A motor shaft drives a floating cam through this hub at 2,000 rpm. Heights run forward from the reducer's rear face, where the hub begins.

- Shaft: 12 mm, 4 mm key to DIN 6885; a 16 mm shoulder fills the first 14 mm. The hub must lock to it axially.
- Cam: 20.6 mm bore, from 3.3 mm. A 0.5 mm shim behind it, 20 mm bore, is kept by a 20 × 1.2 mm shaft circlip.
- Coupling disc: 28 mm across, 20.6 mm bore, floor at 9.8 mm; above it, two cheeks 21.04 mm apart and 2 mm high.
- Fixed to the slow output: screw heads leaving a 21 mm opening from 18.8 mm, a ring with a 19 mm bore from 21.8 mm, and a bearing at 32.8 mm that must take no thrust.
- Torque up to 2.1 Nm.

The hub threads through several narrow openings, so it is a stepped, turned piece. C45 bar can be broached and tapped, and hardened at the flange that slides in the coupling.

The body is 20 mm up to 21 mm height, which clears the screw heads by 0.5 mm and leaves the cam 0.3 mm of float all round. An 18 mm nose passes the clamped ring and stops at 32.5 mm, 0.3 mm short of the bearing.

The flange is 2.2 mm thick, with flats 21 mm apart for the cheeks. It starts at 9.84 mm, and the circlip groove runs from 1.5 to 2.8 mm, so the stack has at most 0.14 mm of end play.

The rear is opened to 16.5 mm for the shaft's shoulder. The 12 mm bore and its 1.8 mm deep keyway follow. Two M3 set screws at 18 mm height lock the hub to the shaft.

The model, in build123d:

```python
"""Input hub."""

from build123d import *

BREAK = 0.3
LEAD_IN = 0.5
FILLET = 0.5
SLIDE_PLAY = 0.04
M3 = (3, 0.5, 5.5, 2.5)
FOIL_T = 0.2  # thickness of each of two friction shims in the slow output; here it only helps to set the heights
RING_T = 6
RING_BOSS_H = 5
BASE_H = 22
SEAT_DEPTH = 9
HOUSING_H = 24
CENTRE_BORE = 12
CENTRE_W = 6
CLIP_T = 1.2
CLIP_GROOVE_W = 1.3
FACE_PROUD, PILOT_DEPTH = 1, 9
BORE_GROOVE_Z = CENTRE_W - FOIL_T
FLANGE_H = PILOT_DEPTH + CLIP_T + BORE_GROOVE_Z
RACE_FLOOR = 5.8
CUP_H = 26.5
WAVE_W = 8
CAM_REAR_DEPTH = 3
DISC_D = 28
DISC_T = 1.5
HUB_D, HUB_NOSE_D, HUB_FLANGE_T, HUB_FLATS = 20, 18, 2.2, 21
KEY_W, KEY_DEPTH = 4, 1.8  # DIN 6885 keyway for the host's 12 mm input shaft
HUB_MOUTH_D, HUB_MOUTH_DEPTH = 16.5, 15  # clears that shaft's shoulder
HUB_COLLAR_H = 21
SET_SCREW_Z = 18
SET_SCREW_ANGLES = (135, 225)
NOSE_GAP = 0.3  # to the centre bearing, which takes no thrust
HUB_GROOVE_D, SHIM_T = 19, 0.5  # circlip to DIN 471; the DIN 988 shim sets the coupling's end play
Z_BASE = RING_BOSS_H + RING_T
Z_HOUSING = Z_BASE + BASE_H - SEAT_DEPTH
Z_RIM = Z_HOUSING + HOUSING_H
Z_FACE = Z_RIM + FACE_PROUD
Z_FLANGE = Z_FACE - FLANGE_H
Z_CENTRE = Z_FLANGE - FOIL_T
Z_RACE = Z_CENTRE - RACE_FLOOR
Z_BOSS = Z_RACE - FOIL_T
Z_CUP = Z_BOSS - CUP_H
Z_CAM = Z_CUP
Z_DISC = Z_CAM + WAVE_W
Z_SHIM = Z_CAM + CAM_REAR_DEPTH - SHIM_T
HUB_H = Z_CENTRE - NOSE_GAP
HUB_SHOULDER = Z_DISC + DISC_T + SLIDE_PLAY
HUB_GROOVE_TOP = Z_SHIM


def at(z, angle=0, place=(0, 0)):
    """A place on a link that stands turned by angle about the main axis."""
    return Rot(0, 0, angle) * Pos(*place, z)


def set_screw_place(angle):
    """On the hub's collar, looking outward."""
    return at(SET_SCREW_Z, angle, (HUB_D / 2, 0)) * Rot(0, 90, 0)


def section(*corners):
    """The half section of a round piece, from its corners (diameter, height); a third number rounds that corner."""
    with BuildSketch(Plane.XZ, mode=Mode.PRIVATE) as half:
        Polygon(*[(d / 2, z) for d, z, *_ in corners], align=None)
        for d, z, radius in (corner for corner in corners if len(corner) == 3):
            fillet(half.vertices().sort_by_distance((d / 2, z, 0))[0], radius)
    return half.sketch


flange_top, groove = HUB_SHOULDER + HUB_FLANGE_T, HUB_GROOVE_TOP - CLIP_GROOVE_W
with BuildPart() as hub:
    revolve(section((HUB_MOUTH_D, 0), (HUB_D - 2 * BREAK, 0), (HUB_D, BREAK), (HUB_D, groove), (HUB_GROOVE_D, groove),
                    (HUB_GROOVE_D, HUB_GROOVE_TOP), (HUB_D, HUB_GROOVE_TOP), (HUB_D, HUB_SHOULDER), (DISC_D, HUB_SHOULDER), (DISC_D, flange_top),
                    (HUB_D, flange_top, FILLET), (HUB_D, HUB_COLLAR_H - LEAD_IN), (HUB_D - 2 * LEAD_IN, HUB_COLLAR_H), (HUB_NOSE_D, HUB_COLLAR_H),
                    (HUB_NOSE_D, HUB_H - LEAD_IN), (HUB_NOSE_D - 2 * LEAD_IN, HUB_H), (CENTRE_BORE, HUB_H),
                    (CENTRE_BORE, HUB_MOUTH_DEPTH + LEAD_IN), (CENTRE_BORE + 2 * LEAD_IN, HUB_MOUTH_DEPTH), (HUB_MOUTH_D, HUB_MOUTH_DEPTH)), Axis.Z)
    with BuildSketch(Plane.XY.offset(HUB_SHOULDER)):
        Rectangle(2 * DISC_D, 2 * DISC_D)
        Rectangle(2 * DISC_D, HUB_FLATS, mode=Mode.SUBTRACT)
    extrude(amount=HUB_FLANGE_T, mode=Mode.SUBTRACT)
    with BuildSketch():
        Rectangle(CENTRE_BORE / 2 + KEY_DEPTH, KEY_W, align=(Align.MIN, Align.CENTER))
    extrude(amount=HUB_H, mode=Mode.SUBTRACT)
    with Locations(*map(set_screw_place, SET_SCREW_ANGLES)):
        Hole(M3[0] / 2, HUB_D / 2)

result = hub.part
```
